Under the deck of a mobile robot, a cable bundle comes down the arm's turning axis, is clipped, and turns back up in a loop. Please design what holds that clip and shields the loop from below.

The datum is the turning axis at the underside of the 10 mm steel deck plate, with x along the loop. The plate has a slot for the bundle, 44 wide, from x = -22 to 118. The part hangs from the plate just outside the slot's end at x = -22.

The clip is 15 wide and centred 158 below the datum. It bears on a face at x = -22, and its M6 screw sits 34 to the side, at y = -34. The loop's middle line has a radius of 48, rises again at x = 96, and reaches 231 down with the bundle's thickness.

Nothing may hang lower than 250. Expect a knock of 200 N at the lowest point while rolling. One per robot, 40 a year.

One L of 6 mm S235 does both jobs: the upright carries the clip, and the foot lies under the loop. It is laser-cut and bent once, which needs no tool of its own, and steel can be welded to the deck plate along the upright's plain top edge.

The upright's inner face lies at x = -22, where the clip bears. The foot's top is 235.5 down, 4.5 below the loop, and its underside 241.5, inside the limit. It runs to x = 118, level with the slot's far end, so it covers the whole loop.

The knock decides width and thickness. At the root it gives 200 N x 241.5 mm = 48 N m. A section of 90 x 6 has a modulus of 540 mm³, so the stress is 89 MPa, of 235. The width also leaves 11 mm from the M6 hole's centre to the edge; the hole is tapped through the sheet.

The bend has an inner radius of 8, and the toe's corners are rounded to 6.

CAD program (CadQuery, mm):

```python
"""Harness bracket."""

import cadquery as cq

DECK_TOP = 300
TURRET_Z = 170  # underside of the turret above the deck
DECK_PLATE = 10

# free length between the clips; radius of the bundle's middle line
HARNESS_TWIST, HARNESS_BEND = 600, 48

HARNESS_CLIP_Z = 277  # of the upper one, on the turret
HARNESS_CLIP_BORE = 40
HARNESS_CLIP_BAND = 2
HARNESS_CLIP_WIDTH = 15
HARNESS_CLIP_REACH = 34
HARNESS_CLIP_SCREW = 6

# carries the lower clip; its foot guards the loop under it
width, thick, r, corner = 90, 6, 8, 6

CLIP_R = HARNESS_CLIP_BORE / 2 + HARNESS_CLIP_BAND  # from axis 1 to the foot of a clip
LOW_CLIP_Z = DECK_TOP + TURRET_Z + HARNESS_CLIP_Z - HARNESS_CLIP_WIDTH - HARNESS_TWIST
LOOP_Z = LOW_CLIP_Z - HARNESS_CLIP_WIDTH / 2  # centre of the loop under the deck

floor = LOOP_Z - HARNESS_BEND - CLIP_R - DECK_TOP + DECK_PLATE
toe = 2 * HARNESS_BEND + CLIP_R

section = [
    (-CLIP_R, 0),
    (-CLIP_R, floor),
    (toe, floor),
    (toe, floor - thick),
    (-CLIP_R - thick, floor - thick),
    (-CLIP_R - thick, 0),
]

bracket = (
    cq.Workplane("XZ")
    .polyline(section)
    .close()
    .extrude(width / 2, both=True)
    # inside and outside of the bend
    .edges("|Y")
    .edges(cq.selectors.NearestToPointSelector((-CLIP_R, 0, floor)))
    .fillet(r)
    .edges("|Y")
    .edges(cq.selectors.NearestToPointSelector((-CLIP_R - thick, 0, floor - thick)))
    .fillet(r + thick)
    # corners of the toe
    .edges("|Z and >X")
    .fillet(corner)
)

# clip screw
clip_screw = (
    cq.Workplane("YZ", origin=(-CLIP_R, -HARNESS_CLIP_REACH, LOW_CLIP_Z - DECK_TOP + DECK_PLATE))
    .circle(HARNESS_CLIP_SCREW / 2)
    .extrude(-thick)
)

result = bracket.cut(clip_screw)
```
